- We need 30 a year of a cross frame that separates two payload bays in a drone's fuselage.
- Positions: x from the centreline, z from the outside of the belly.
- It fits into a hull 198.6 mm wide inside, from z 1.7 to 227.3 at the seam on the centreline, with corners of about R52 below and R56 above. From the seam outward, belly and back slope 2° toward each other.
- Four strips, 3 mm thick and 10 high, run through along the side walls; their lower edges are at z 64 and z 160.
- Tray rails 6 mm thick butt on both faces at z 74 to 80: in front from x 52 to the wall, behind from x 72 to the wall. The front pair pushes aft with 310 N in the launch.
- The foot of the foreplane's cradle bonds to the front face, 80 mm wide, z 154 to 188.
- Leads with plugs pass between the bays at z 76 to 132, up to x ±62, and one on each side at x ±66, z 180.

Most of this frame's middle has to be open for leads, while its edges carry rails, strips and the cradle. I cut it from 3 mm plywood by laser; every feature is a flat outline, so one cut makes it.

The window is 144 mm wide and runs from z 26 to 146. Its sides line up with the rear rails' inner edges, which leaves 27 mm of wood between the rails on each side. The front rail's 155 N then passes straight through the sheet into the rail behind it and hardly bends the frame. The window's top stays 8 mm below the cradle's foot.

Two 22 mm holes at x ±66, z 180 let the upper leads through with their plugs, 15 mm outboard of the foot. Notches 3.1 mm deep and 10.2 high take the side strips with a glue line all round.

The model, in build123d:

```python
"""Bay frame, laid flat: x is the brief's x, y is the brief's z, and the sheet's middle plane lies at z = 0."""

import math
from build123d import *

CUT = Mode.SUBTRACT
BOND = 0.1  # glue line
THIN = 3
BODY = [(0, 3, 83, 89, 2.5, 2.5), (3, 12, 74, 98, 10, 10), (12, 24, 63, 110, 20, 20), (35, 40, 48, 130, 31, 35), (80, 62, 28, 160, 43, 53),
        (140, 81, 11, 190, 50, 66), (210, 94, 2, 214, 53, 72), (300, 101, 0, 227, 54, 67), (380, 101, 0, 229, 54, 60), (450, 101, 0, 229, 54, 58),
        (870, 101, 0, 229, 54, 58), (940, 101, 0, 230, 54, 46), (1000, 101, 0, 237, 54, 20), (1070, 101, 0, 258, 54, 7), (1140, 101, 0, 275, 54, 5),
        (1215, 101, 0, 282, 54, 5), (1330, 101, 0, 275, 54, 5), (1450, 101, 0, 259, 54, 5), (1500, 101, 0, 257, 54, 8), (1580, 101, 0, 266, 54, 45),
        (1665, 101, 0, 274, 54, 66), (1700, 101, 0, 274, 54, 66)]
HALF_WIDTH = 101
DRAFT = 2  # back and belly fall away from the seam
SHELL = 1.7
INSIDE = HALF_WIDTH - SHELL - BOND
BAY_FRAME = 520
FLOOR_Z = 64
LONGERON = (3, 10)
LONGERON_Z = (FLOOR_Z, 160)
WIDE_WAY_D = 22


def polar(radius, degrees):
    return radius * math.cos(math.radians(degrees)), radius * math.sin(math.radians(degrees))


def between(rows, at):
    """The row at that station, on curves that pass through the given rows and never overshoot them."""
    rates = [[(v - u) / (b[0] - a[0]) for u, v in zip(a, b)] for a, b in zip(rows, rows[1:])]
    slopes = [rates[0], *([2 * p * q / (p + q) if p * q > 0 else 0 for p, q in zip(a, b)] for a, b in zip(rates, rates[1:])), rates[-1]]
    k = max([0] + [i for i in range(len(rows) - 1) if rows[i][0] <= at])
    h = rows[k + 1][0] - rows[k][0]
    t = (at - rows[k][0]) / h
    return [(1 + 2 * t) * (1 - t) ** 2 * a + t * (1 - t) ** 2 * h * p + t * t * (3 - 2 * t) * b + t * t * (t - 1) * h * q
            for a, b, p, q in zip(rows[k], rows[k + 1], slopes[k], slopes[k + 1])]


def window(xs, ys, radius=0, mode=CUT):
    """A rectangle of a sketch between those limits."""
    with Locations((sum(xs) / 2, sum(ys) / 2)):
        sizes = abs(xs[1] - xs[0]), abs(ys[1] - ys[0])
        RectangleRounded(*sizes, radius, mode=mode) if radius else Rectangle(*sizes, mode=mode)


def holes(d, *centres):
    with Locations(*centres):
        Circle(d / 2, mode=CUT)


def pair(x, y):
    return (x, y), (-x, y)


def station(rows, y, wall=0):
    """The row at y, that far inside the skin."""
    _, half, low, high, lower, upper = between(rows, y)
    ahead, behind = between(rows, y - 0.5), between(rows, y + 0.5)
    side, belly, back = (wall * math.hypot(1, behind[k] - ahead[k]) for k in (1, 2, 3))
    return y, half - side, low + belly, high - back, max(lower - side, 1), max(upper - side, 1)


def corner_point(row, up, degrees):
    """A point on the upper (up = 1) or lower (-1) port corner, that many degrees round from plumb."""
    y, half, low, high, lower, upper = row
    radius, draft = upper if up > 0 else lower, math.radians(DRAFT)
    rise, out = polar(radius, degrees)
    return Vector(half - radius + out, y, (high if up > 0 else low) + up * (rise - radius / math.cos(draft) - (half - radius) * math.tan(draft)))


def section_of(row, past=0, whole=False):
    """The port half of a section, carried past the seam; or the whole section."""
    fall = past * math.tan(math.radians(DRAFT))
    keel, ridge = Vector(-past, row[0], row[2] - fall), Vector(-past, row[0], row[3] + fall)
    lower, upper = [corner_point(row, -1, a) for a in (DRAFT, 45, 90)], [corner_point(row, 1, a) for a in (90, 45, DRAFT)]
    port = [Edge.make_line(keel, lower[0]), Edge.make_three_point_arc(*lower), Edge.make_line(lower[2], upper[0]), Edge.make_three_point_arc(*upper), Edge.make_line(upper[2], ridge)]
    return Wire(port + ([edge.mirror(Plane.YZ) for edge in port[::-1]] if whole else [Edge.make_line(ridge, keel)]))


def frame_outline(y, thickness, rows=BODY, wall=SHELL + BOND):
    """What fits inside the skin at both faces of a frame, laid in XY."""
    front, rear = station(rows, y, wall), station(rows, y + thickness, wall)
    least = [0, *(pick(a, b) for pick, a, b in zip((min, max, min, max, max), front[1:], rear[1:]))]
    return Plane.XZ.to_local_coords(Face(section_of(least, whole=True)))


def longeron_notches(*heights):
    for z in heights:
        for xs in ((INSIDE - LONGERON[0] - BOND, 110), (-110, BOND + LONGERON[0] - INSIDE)):
            window(xs, (z - BOND, z + LONGERON[1] + BOND))


with BuildPart() as frame:
    with BuildSketch():
        add(frame_outline(BAY_FRAME, THIN))
        window((-72, 72), (26, 146), 26)
        holes(WIDE_WAY_D, *pair(66, 180))
        longeron_notches(*LONGERON_Z)
    extrude(amount=THIN / 2, both=True)

result = frame.part
```
